Fixtures bolt to this rotating plate with six M6 screws on an 80 mm or a 130 mm circle and centre on a 27 mm spigot, 3 mm long; it carries 20 kg, 2,000 N of thrust and 235 N m of torque, which may not shift it. From the face of the hub behind it, positive toward the fixture, the hub is 120 mm across with four M5 threads on a 44 mm circle and two diamond pins, 8 mm and 10 mm long, on a 100 mm circle; a fixed ring's front lies at −16 mm, and a sealed plug, 26.8 mm across, rises through the centre to 16 mm. The surrounding arm leaves a radius of 84.5 mm, coolant floods the front, and 60 are needed a year.

Torque must pass by friction, because pins need some play to go in. Four M5 screws at about 9.2 kN each have to hold 235 N m, so the contact must lie far out. I relieve the back by 0.3 mm inside R55, and the plate bears only at the hub's rim: 4 × 9.2 kN × 0.15 × 55.6 mm = 307 N m. Without the relief, pressure would gather round the screws at R22.

The plate is 160 mm across and 20 mm thick over the hub. That holds M6 threads 12 mm deep without breaking through. A rim reaches back over the hub to within 0.5 mm of the fixed ring, as a labyrinth, and its bore centres the plate with 0.005 mm of radial play.

Quenched and tempered 42CrMo4 keeps threads and seats sound through many fixture changes. It is turned with pilot and bore in one chucking, then drilled and ground on face, seat, pilot and bore.

The model, in CadQuery:

```python
"""Faceplate. z runs away from the fixture: the hub's face, from which the brief measures, lies at z = -24.5, and the plate's front at z = -44.5."""

import cadquery as cq

LOCATE = 0.005
SEAL_IN = 60
LABYRINTH = 0.5
ROTARY_RING_THICK = 8.5
FACEPLATE_R = 80
FACEPLATE_FACE = -44.5
FACEPLATE_BORE = 13.5
FACEPLATE_SCREWS, FIXTURE_HOLES = (22, 4, 0), ((40, 6, 30), (65, 6, 30))
HUB_FACE, FACEPLATE_DOWELS = -24.5, (50, 2, 0)  # diamond pins: the pilot centres and friction drives; they set the angle and take any overload
FACEPLATE_LAND, FACEPLATE_RELIEF = 55, 0.3  # the land's inner radius, and the relief's depth
CLEAR = {3: 3.4, 4: 4.5, 5: 5.5, 6: 6.6, 8: 9}
SINK = {5: (10, 5.5), 6: (11, 6.5), 8: (14, 9)}
PITCH = {3: 0.5, 4: 0.7, 5: 0.8, 6: 1, 8: 1.25, 10: 1, 12: 1.75}
TAP_DRILL = {3: 2.5, 4: 3.3, 5: 4.2, 6: 5, 8: 6.8, 10: 9, 12: 10.2}
FACEPLATE = [(FACEPLATE_BORE, FACEPLATE_FACE, 0.3), (FACEPLATE_R, FACEPLATE_FACE, 0.5), (FACEPLATE_R, -ROTARY_RING_THICK - LABYRINTH, 0.5), (SEAL_IN + LOCATE, -ROTARY_RING_THICK - LABYRINTH, 1),
             (SEAL_IN + LOCATE, HUB_FACE), (FACEPLATE_LAND, HUB_FACE), (FACEPLATE_LAND, HUB_FACE - FACEPLATE_RELIEF), (FACEPLATE_BORE, HUB_FACE - FACEPLATE_RELIEF, 1)]


def chamfered(profile):
    """A turned section's corners, with its chamfers worked in."""
    points = []
    for before, p, after in zip(profile[-1:] + profile[:-1], profile, profile[1:] + profile[:1]):
        here = cq.Vector(*p[:2])
        points += [here + (cq.Vector(*q[:2]) - here).normalized() * p[2] for q in (before, after)] if len(p) > 2 else [here]
    return [(p.x, p.y) for p in points]


def holes(body, circle, d, start, depth):
    """Cuts a bolt circle of plain holes from z = start; a negative depth runs towards -z."""
    r, count, angle = circle
    plane = cq.Workplane("XY", origin=(0, 0, start))
    return body.copyWorkplane(plane).polarArray(r, angle, 360, count).circle(d / 2).cutBlind(depth)


def tapped(body, circle, d, start, length):
    """Cuts blind tapped holes: the thread, and the tap drill two pitches deeper."""
    body = holes(body, circle, d, start, length)
    return holes(body, circle, TAP_DRILL[d], start, length + 2 * PITCH[d])


def sunk(body, circle, d, start, end):
    """Cuts counterbored clearance holes."""
    size, depth = SINK[d]
    body = holes(body, circle, CLEAR[d], start, end - start)
    return holes(body, circle, size, start, depth)


part = cq.Workplane("XZ").polyline(chamfered(FACEPLATE)).close().revolve(360, (0, 0, 0), (0, 1, 0))
part = sunk(part, FACEPLATE_SCREWS, 5, FACEPLATE_FACE, HUB_FACE)
for circle in FIXTURE_HOLES:
    part = tapped(part, circle, 6, FACEPLATE_FACE, 12)
part = holes(part, FACEPLATE_DOWELS, 8, HUB_FACE, -12)

result = part
```
